Both front casters of a 500 kg cart are to be screwed to one member under the battery bay. Its datum is midway between the swivels, on its underside; x is across, y to the rear.

The swivels stand at x = ±175. Each caster has four M8 screws on 86 (x) by 72 (y) mm, which come from below through a 4 mm bumper plate and reach 9.4 mm past the datum face. On top stand two 20 mm square posts at (±170, -48), and upright plates at x = ±177 to 182. These lead up to the deck frame. The battery's strap needs an M6 thread at each of (±155, 48).

On a bad floor one caster may carry it all: 3.7 kN. Its wheel runs 31 mm off the swivel, in any direction. The cart's mass is tight. We need 200 a year.

The uprights stand almost over the swivels, so the vertical load hardly bends this piece. What bends it is the wheel's offset: 3.7 kN x 31 mm = 115 N m.

I laser-cut one flat plate of S235, 456 x 116 x 8 mm. Being one piece, it holds both casters in one plane. Its 8 mm give the M8 screws one diameter of thread, and their ends stand 1.4 mm proud. The eight M8 and two M6 threads are tapped in a jig after welding, so heat can't pull them out of place.

Between the casters a window of 200 x 56 mm saves 0.7 kg. The weakest section is there: two bands of 30 mm, together 640 mm³. If the whole 115 N m crossed them, they would see 180 MPa, against a yield of 235. A 12 mm radius eases the window's corners.

The part in OpenSCAD (millimetres):

```openscad
// Caster carrier.

$fn = 96;

SIDES = [1, -1];  // left, right
SQUARE = 20;
HEAVY_T = 8;
CASTER_X = 175;
CASTER_Y = -205;
CASTER_HOLES = [for (i = SIDES, j = SIDES) [i * 43, j * 36]];
CARRIER_W = 456;
CARRIER_L = 116;
CARRIER_FRONT = CASTER_Y - CARRIER_L / 2;
CARRIER_WINDOW = [200, 56];
BOLT_HOLES = [for (s = SIDES, p = CASTER_HOLES) [s * CASTER_X + p.x, p.y]];
CORNER_Y = CARRIER_FRONT + SQUARE / 2;
FRONT_WALL_Y = CORNER_Y - 4;
BATTERY = [280, 200, 108];
BATTERY_Y = FRONT_WALL_Y + BATTERY.y / 2;
STRAP_X = 155;
STRAP_HOLES = [for (s = SIDES) [s * STRAP_X, BATTERY_Y]];

module rounded_rectangle(size, r) {
    offset(r = r)
        square([size.x - 2 * r, size.y - 2 * r], center = true);
}

module plate() {
    linear_extrude(height = HEAVY_T)
        difference() {
            rounded_rectangle([CARRIER_W, CARRIER_L], 4);
            rounded_rectangle(CARRIER_WINDOW, 12);
            for (p = BOLT_HOLES)
                translate(p) circle(d = 8);  // M8
            for (p = STRAP_HOLES)
                translate([p.x, p.y - CASTER_Y]) circle(d = 6);  // M6
        }
}

plate();
```
